Inside the nose of a small liquid coupling, a sliding valve has to shut flush with the tip and open when a 2.2 mm stem pushes it in 3 mm. The push can overrun to 3.2 mm.

From the tip, the nose has a 3.0 ±0.035 mm bore for 2 mm, a 15° cone to 3.4 mm at 2.75 mm, a 45° cone to 4.5 mm at 3.3 mm, and then a chamber that widens slightly. The chamber's floor is at 15.2 mm, with a 1.6 mm outlet hole in its middle that must never be blocked.

A spring, 4.2 mm outside with 0.5 mm wire, stands on that floor and must be 11.2 mm long when the valve is shut. It pushes with 4.3 to 7.8 N and goes solid below 7 mm. The seal is a bought 1.6 × 0.8 mm O-ring, cord ±0.05 mm. Leave at least 1.4 mm² open to flow. The liquids are water and ethanol. We need 100,000 a year.

Sealing sets the front end. A 2.8 mm head leaves 0.1 mm a side in the bore, and a 1.72 mm groove squeezes the O-ring about 18% as fitted, 10 to 26% over the tolerances. The 1.2 mm width leaves the groove about two thirds full.

The valve is moulded in PEEK, which holds its size in water and turns cleanly. The groove is turned afterwards to js8, so no parting line crosses the seal.

Four fins, 1 mm thick and 4.2 mm across, guide it in the chamber. Their 45° fronts land on the nose's cone with the face flush, and their backs carry the spring at 4.0 mm. Liquid runs between them, led by a cone behind the head. The fins lie in and square to the mould's parting plane, and the upright ones are drafted 1°.

A flat tail, 2.9 mm wide, guides the spring inside its 3.2 mm bore. It lands on the floor after 3.4 mm, before the spring is solid, and a 1.2 mm notch keeps the hole open.

The part in OpenSCAD (millimetres):

```openscad
// Valve.

$fn = 96;

LENGTH = 23.4;
DRAFT = 1;
BORE_D = 3.0;
BORE_END = 2.0;
ENTRY_D = 3.4;
ENTRY_ANGLE = 15;
SEAT_ANGLE = 45;
PORT_DEPTH = 6.6;
FLOOR_T = 1.6;
PLAY = 0.2;  // of the head in the bore
STROKE = 3.0;  // when latched
OVERTRAVEL = 0.4;  // and from there to the stop
SEAL_GROOVE_D = 1.72;
SEAL_START = 0.5;
SEAL_GROOVE_W = 1.2;
SEAL_EDGE_R = 0.1;
FIN_T = 1.0;
FIN_D = 4.2;
FIN_END = 4.0;
TAIL_D = 2.9;
NOTCH_W = 1.2;
SEAL_GROOVE_END = SEAL_START + SEAL_GROOVE_W;
HEAD_D = BORE_D - PLAY;
PORT_FLOOR = LENGTH - PORT_DEPTH;
SPRING_SEAT = PORT_FLOOR - FLOOR_T;
TRAVEL = STROKE + OVERTRAVEL;
TAIL_END = SPRING_SEAT - TRAVEL;
ENTRY_END = BORE_END + (ENTRY_D - BORE_D) / 2 / tan(ENTRY_ANGLE);
eps = 0.01;

// The station at which the conical seat has this diameter.
function on_seat(d) = ENTRY_END + (d - ENTRY_D) / 2 / tan(SEAT_ANGLE);

// A square corner at (diameter, station), rounded by a quarter arc between two angles.
function rounded_corner(d, z, from, to) =
    let (mid = (from + to) / 2,
         center = [d / 2, z] - SEAL_EDGE_R * [sign(cos(mid)), sign(sin(mid))],
         steps = $fn / 4)
    [for (i = [0:steps])
        let (a = from + (to - from) * i / steps)
        center + SEAL_EDGE_R * [cos(a), sin(a)]];

grooved = true;

groove = concat(
    rounded_corner(HEAD_D, SEAL_START, 0, 90),
    rounded_corner(SEAL_GROOVE_D, SEAL_START, 270, 180),
    rounded_corner(SEAL_GROOVE_D, SEAL_GROOVE_END, 180, 90),
    rounded_corner(HEAD_D, SEAL_GROOVE_END, -90, 0)
);
rounded = concat(rounded_corner(HEAD_D, 0, -90, 0), grooved ? groove : []);

// Flush face, turned seal groove, and a cone that leads the flow in between the fins
module head() {
    rotate_extrude()
        polygon(concat(
            [[0, 0]],
            rounded,
            [[HEAD_D / 2, on_seat(HEAD_D)], [0, on_seat(HEAD_D) + HEAD_D / 2]]
        ));
}

// Four guide fins; their sloping fronts land on the seat and their backs carry the spring
module fins() {
    tip_t = FIN_T - 2 * FIN_D * tan(DRAFT);
    intersection() {
        rotate_extrude()
            polygon([
                [0, on_seat(HEAD_D)],
                [HEAD_D / 2, on_seat(HEAD_D)],
                [FIN_D / 2, on_seat(FIN_D)],
                [FIN_D / 2, FIN_END],
                [0, FIN_END]
            ]);
        linear_extrude(FIN_END + eps) {
            polygon([
                [FIN_T / 2, 0], [tip_t / 2, FIN_D], [-tip_t / 2, FIN_D],
                [-FIN_T / 2, 0], [-tip_t / 2, -FIN_D], [tip_t / 2, -FIN_D]
            ]);
            square([2 * FIN_D, FIN_T], center = true);
        }
    }
}

// The tail guides the spring and ends the travel; its notch keeps the port's hole open
module tail() {
    difference() {
        translate([0, 0, FIN_END - eps])
            linear_extrude(TAIL_END - FIN_END + eps)
                intersection() {
                    circle(d = TAIL_D);
                    square([FIN_D, FIN_T], center = true);
                }
        translate([0, 0, TAIL_END])
            rotate([90, 0, 0])
                linear_extrude(2 * FIN_T, center = true)
                    hull()
                        for (y = [-NOTCH_W / 2, NOTCH_W / 2])
                            translate([0, y])
                                circle(d = NOTCH_W);
    }
}

union() {
    head();
    fins();
    tail();
}
```
